In a robot's wrist, a pinion shaft drives a ring gear. Your part carries that shaft inside a cast leg and lets the fitter set the tooth play by changing the gears' centre distance at least 0.1 mm either way; boring errors are of that order.

Zero is the rear face of the shaft's ball bearing, forward positive. The 6001 (12 × 28 × 8) lies at 0 to 8 and must be held both ways. A drawn-cup needle bearing, 15 × 21 × 16, lies at 128 to 144. Between them the shaft is 14.5 thick. The pinion, 22 across its teeth, starts at 146, so the shaft enters from the front. A bevel wheel's 22 mm hub ends at −2.

The leg is bored 38 up to a seat at 12.5, 26.5 up to 129, and 25 up to 145.5. Your part enters from the rear, over a 0.5 shim on the seat. Two M6 set screws press on it at 24 and 119. An M10 × 1 grease hole enters at 105, from the side away from the ring gear. The tooth force is 1,050 N. 400 a year.

Play is set by moving the pinion's axis, so the sleeve's outside runs 0.2 mm off its bore. Turning it 30° moves the pinion 0.1 mm, and the leg needs no slides or slots. The tooth force can turn it with only 1,050 N × 0.2 mm = 0.2 N m, which two set screws hold easily.

It is C45, turned from tube. Only two lands are ground eccentric: 37.985 at the head and 24.985 at the toe. Between them the body is 25.5, clear of the leg's bore, so the sleeve slides home by hand. At the toe at least 1.8 mm of wall is left round the needle cup.

The ball bearing sits against a shoulder at 8, with a circlip groove behind it. The needle cup presses into a 20.98 seat. The 18 bore between them clears the shaft.

Twelve 3 mm openings, 30° apart, ring the sleeve at 105. They let grease through in any position, and a 2 mm pin pushed in through the grease hole turns the sleeve by them.

The grease hole is only 9 mm wide, and that sets their size and spacing. From the middle setting, where the offset is square to the line of centres, the pin turns the sleeve about 18° before it jams in the hole. The next opening then stands 12° short of the hole's middle, where the pin can enter it and turn the sleeve the other 12°. With eight openings of 4 mm, a 3 mm pin jams after about 15°. That moves the pinion only 0.05 mm of the 0.1 needed, and the pin cannot yet enter the next opening, 45° on.

The part in build123d (millimetres):

```python
"""Leg sleeve. z runs forward; the brief's zero, the rear face of the ball bearing, lies at z = 22."""

import math
from collections import namedtuple
from build123d import *

Seat = namedtuple("Seat", "name on d top floor cored lead", defaults=[0, 0])  # a round face or recess, milled from top to floor; lead: length of its 30 degree lead-in
Land = namedtuple("Land", "name on box top floor")  # an oblong face, with the 25 radius that the face mill leaves
Holes = namedtuple("Holes", "name on spots d top floor kind", defaults=["drilled"])  # drilled, reamed, flat, or one of THREADED
Slots = namedtuple("Slots", "name on spots d top floor travel angle")
Track = namedtuple("Track", "name on sector top floor")  # a curved recess
Groove = namedtuple("Groove", "surface floor start end")  # turned, from one diameter to another
CENTRE = [(0, 0)]
THREADED = {"tapped": None, "fine": 1, "gland": 1.5}  # pitch, unless coarse


def upright(x=0, y=0):
    """An axis along z."""
    return Plane((x, y, 0), x_dir=(1, 0, 0), z_dir=(0, 0, 1))


def radial(angle, level):
    """An axis square to z, at an angle from x."""
    return Plane((0, 0, level), x_dir=(0, 0, 1), z_dir=(*polar(1, angle), 0))


def polar(r, angle):
    return r * math.cos(math.radians(angle)), r * math.sin(math.radians(angle))


def swung(points, angle):
    """An outline turned about the origin."""
    return [(*tuple(Vector(*p[:2]).rotate(Axis.Z, angle))[:2], *p[2:]) for p in points]


def oblong(u0, u1, v0, v1, r=0):
    return [(u0, v0, r), (u1, v0, r), (u1, v1, r), (u0, v1, r)]


def curved(sector):
    """The outline of a sector."""
    inside, outside, start, end, r = sector
    steps = math.ceil((end - start) / 100)
    half = (end - start) / steps / 2
    outer, inner = [[(*polar(radius / math.cos(math.radians(half)), start + half * (2 * k + 1)), radius) for k in range(steps)] for radius in (outside, inside)]
    return [*swung([(inside, -r, r), (outside, -r, r)], start), *outer, *swung([(outside, r, r), (inside, r, r)], end), *inner[::-1]]


def ring(inside, outside, start, end, edge=0):
    """The profile of a ring, its edges chamfered."""
    if not edge:
        return [(inside, start), (outside, start), (outside, end), (inside, end)]
    hole = [(inside + 2 * edge, end), (inside, end - edge), (inside, start + edge), (inside + 2 * edge, start)] if inside else [(0, end), (0, start)]
    return [hole[-1], (outside - 2 * edge, start), (outside, start + edge), (outside, end - edge), (outside - 2 * edge, end), *hole[:-1]]


LIGHT = 0.005  # interference of an outer ring that is pushed home
LEAD_SLOPE = math.tan(math.radians(30))
LEG_PLUG_X = 127
LEG_BEARINGS = (22, 150)
LEG_SHOULDER = LEG_BEARINGS[0] + 8
NEEDLE_END = LEG_BEARINGS[1] + 16
ECCENTRIC = 0.2
LEG_HEAD = 38
LEG_TOE = 25
LEG_HEAD_END = LEG_SHOULDER + 4


def tip(gear):
    return gear.module * (gear.teeth + 2 + 2 * gear.shift)


LEG_BODY, LEG_MOUTH, NEEDLE_SEAT = LEG_TOE + 0.5, 18.5, 20.98  # the needle cup's seat is N6
LEG_SLEEVE = [(29, LEG_MOUTH), (LEG_HEAD + 0.5, LEG_MOUTH), (LEG_HEAD + 0.5, LEG_HEAD_END - 1.5), (LEG_HEAD - 1.5, LEG_HEAD_END), (LEG_BODY, LEG_HEAD_END), (LEG_BODY, NEEDLE_END - 1.5),
              (LEG_TOE - 1.5, NEEDLE_END), (21.6, NEEDLE_END), (NEEDLE_SEAT, NEEDLE_END - 0.5), (NEEDLE_SEAT, LEG_BEARINGS[1] - 1), (18, LEG_BEARINGS[1] - 1), (18, LEG_SHOULDER + 1), (23, LEG_SHOULDER + 1), (23, LEG_SHOULDER),
              (28 - LIGHT, LEG_SHOULDER), (28 - LIGHT, LEG_MOUTH + 0.5)]
LEG_LANDS = [(LEG_HEAD - 0.015, LEG_MOUTH - 1, LEG_HEAD_END + 1), (LEG_TOE - 0.015, LEG_BEARINGS[1] - 2, NEEDLE_END + 1)]  # g5: diameter, from, to
LEG_SLEEVE_GROOVE = Groove(28 - LIGHT, 29.4, LEG_BEARINGS[0] - 1.3, LEG_BEARINGS[0])  # DIN 472, 28
LEG_SLEEVE_HOLES = [Holes("grease way", radial(angle, LEG_PLUG_X), CENTRE, 3, 13, -13) for angle in range(0, 180, 30)]  # six cross holes, so twelve openings; a 2 mm pin through the leg's grease hole turns the sleeve by them, from one to the next
CUT = Mode.SUBTRACT


def rounded(points):
    """Each corner (u, v) or (u, v, radius) of a closed outline as (start, middle, end, radius); left turns count positive."""
    out = []
    for before, corner, after in zip(points[-1:] + points[:-1], points, points[1:] + points[:1]):
        p, r = Vector(*corner[:2]), corner[2] if len(corner) > 2 else 0
        if not r:
            out.append((p, p, p, 0))
            continue
        a, b = (Vector(*before[:2]) - p).normalized(), (Vector(*after[:2]) - p).normalized()
        half = math.acos(a.dot(b)) / 2
        run, middle = r / math.tan(half), p + (a + b).normalized() * (r / math.sin(half) - r)
        out.append((p + a * run, middle, p + b * run, math.copysign(r, b.cross(a).Z)))
    return out


def outline(points):
    """The sketch inside a closed outline of lines and corner arcs."""
    bends, edges = rounded(list(points)), []
    for (start, middle, end, r), following in zip(bends, bends[1:] + bends[:1]):
        if r:
            edges.append(Edge.make_three_point_arc(start, middle, end))
        if (following[0] - end).length > 1e-5:
            edges.append(Edge.make_line(end, following[0]))
    face = Face(Wire(edges))
    return face if face.normal_at().Z > 0 else -face


def slab(points, start, end, on=Plane.XY, mode=Mode.ADD, taper=0):
    """Extrudes an outline along an axis."""
    extrude(on.offset(start) * outline(points), amount=end - start, taper=taper, mode=mode)


def rod(d, start, end, on=Plane.XY, spots=CENTRE, mode=Mode.ADD):
    """Extrudes a circle at each spot."""
    extrude([on.offset(start) * Pos(u, v) * Face(Wire.make_circle(d / 2)) for u, v in spots], amount=end - start, mode=mode)


def bore(d, start, end, on=Plane.XY, spots=CENTRE):
    rod(d, start, end, on, spots, CUT)


def turned(profile, on=Plane.XY, mode=Mode.ADD, arc=360):
    """Revolves an outline of (diameter, length) or (diameter, length, radius) about an axis."""
    section = Plane(on.origin, x_dir=on.x_dir, z_dir=-on.y_dir) * outline([(p[0] / 2, *p[1:]) for p in profile])
    revolve(section, Axis(on.origin, on.z_dir), arc, mode=mode)


PITCH = {3: 0.5, 4: 0.7, 5: 0.8, 6: 1, 8: 1.25, 10: 1.5, 12: 1.75, 16: 2}
TAP_DRILL = {3: 2.5, 4: 3.3, 5: 4.2, 6: 5, 8: 6.8, 10: 8.5, 12: 10.2, 16: 14}


def thread_of(holes):
    """Pitch, tap drill, and where the drill's full diameter ends."""
    fine = THREADED[holes.kind]
    pitch, drill = (fine, holes.d - fine) if fine else (PITCH[holes.d], TAP_DRILL[holes.d])
    return pitch, drill, holes.floor + math.copysign(2.5 * pitch, holes.floor - holes.top)


def machine(cuts):
    """Cuts a piece's seats, slots and holes."""
    for cut in cuts:
        if isinstance(cut, Slots):
            slot = outline(oblong(-(cut.travel + cut.d) / 2, (cut.travel + cut.d) / 2, -cut.d / 2, cut.d / 2, cut.d / 2))
            extrude([cut.on.offset(cut.top) * Pos(u, v) * Rot(0, 0, cut.angle) * slot for u, v in cut.spots], amount=cut.floor - cut.top, mode=CUT)
        elif isinstance(cut, Land):
            slab(oblong(*cut.box, 25), cut.top, cut.floor, cut.on, CUT)
        elif isinstance(cut, Track):
            slab(curved(cut.sector), cut.top, cut.floor, cut.on, CUT)
        elif isinstance(cut, Holes):
            bore(cut.d, cut.top, cut.floor, cut.on, cut.spots)
            if cut.kind in THREADED:
                _, drill, end = thread_of(cut)
                bore(drill, cut.floor, end, cut.on, cut.spots)
        elif isinstance(cut, Seat) and cut.lead:
            mouth = [(cut.d + 2 * cut.lead * LEAD_SLOPE, cut.top), (cut.d, cut.top + math.copysign(cut.lead, cut.floor - cut.top))]
            turned([(0, cut.top), *mouth, (cut.d, cut.floor), (0, cut.floor)], cut.on, CUT)
        else:
            bore(cut.d, cut.top, cut.floor, cut.on)


def tooth_half_angle(radius, module, teeth, shift, backlash):
    """Half the angle that an involute tooth of 20 degrees takes at a radius."""
    pitch, pressure = module * teeth / 2, math.radians(20)
    rolled = math.acos(min(1, pitch * math.cos(pressure) / radius))
    thick = module * (math.pi / 2 + 2 * shift * math.tan(pressure)) - backlash
    return thick / (2 * pitch) + math.tan(pressure) - pressure - math.tan(rolled) + rolled


def cut_teeth(gear):
    top, root = tip(gear) / 2 + 0.1, tip(gear) / 2 - 2.25 * gear.module
    low = max(root + 0.25 * gear.module, gear.module * gear.teeth / 2 * math.cos(math.radians(20)))
    flank = [polar(r, 180 / gear.teeth - math.degrees(tooth_half_angle(r, gear.module, gear.teeth, gear.shift, gear.backlash))) for r in (low, (low + top) / 2, top)]
    other = [(x, -y) for x, y in flank]
    with BuildSketch() as gap:
        with BuildLine():
            ThreePointArc(flank)
            ThreePointArc(other)
            Line(flank[2], other[2]) if flank[2][0] > top - 0.09 else Polyline(flank[2], (top + 0.2, 0), other[2])
            Polyline(flank[0], (root, 0.7 * flank[0][1]), (root, 0.7 * other[0][1]), other[0])
        make_face()
    extrude([Pos(0, 0, gear.start) * Rot(0, 0, 360 * (k + 0.5) / gear.teeth) * gap.face() for k in range(gear.teeth)], amount=gear.end - gear.start, dir=(0, 0, 1), mode=CUT)


def keyway_top(d, key):
    """DIN 6885: from a hub's axis to the floor of its keyway."""
    return d / 2 + {4: 1.8, 5: 2.3, 6: 2.8, 8: 3.3}[key]


def cut_keyway(d, key, start, end):
    slab(oblong(0, keyway_top(d, key), -key / 2, key / 2), start, end, mode=CUT)


def round_piece(profile, cuts=(), gear=None, motor=None, groove=None):
    """A revolved outline, then its groove, keyway, holes and teeth."""
    with BuildPart() as piece:
        turned(profile)
        if groove:
            turned(ring(*groove), mode=CUT)
        if motor:
            cut_keyway(motor.shaft, motor.key, min(p[1] for p in profile), max(p[1] for p in profile))
        machine(cuts)
        if gear:
            cut_teeth(gear)
    return piece.part


with BuildPart() as sleeve:
    add(round_piece(LEG_SLEEVE, LEG_SLEEVE_HOLES, groove=LEG_SLEEVE_GROOVE))
    for d, start, end in LEG_LANDS:
        turned(ring(d, d + 4, start, end), upright(0, ECCENTRIC), CUT)

result = sleeve.part
```
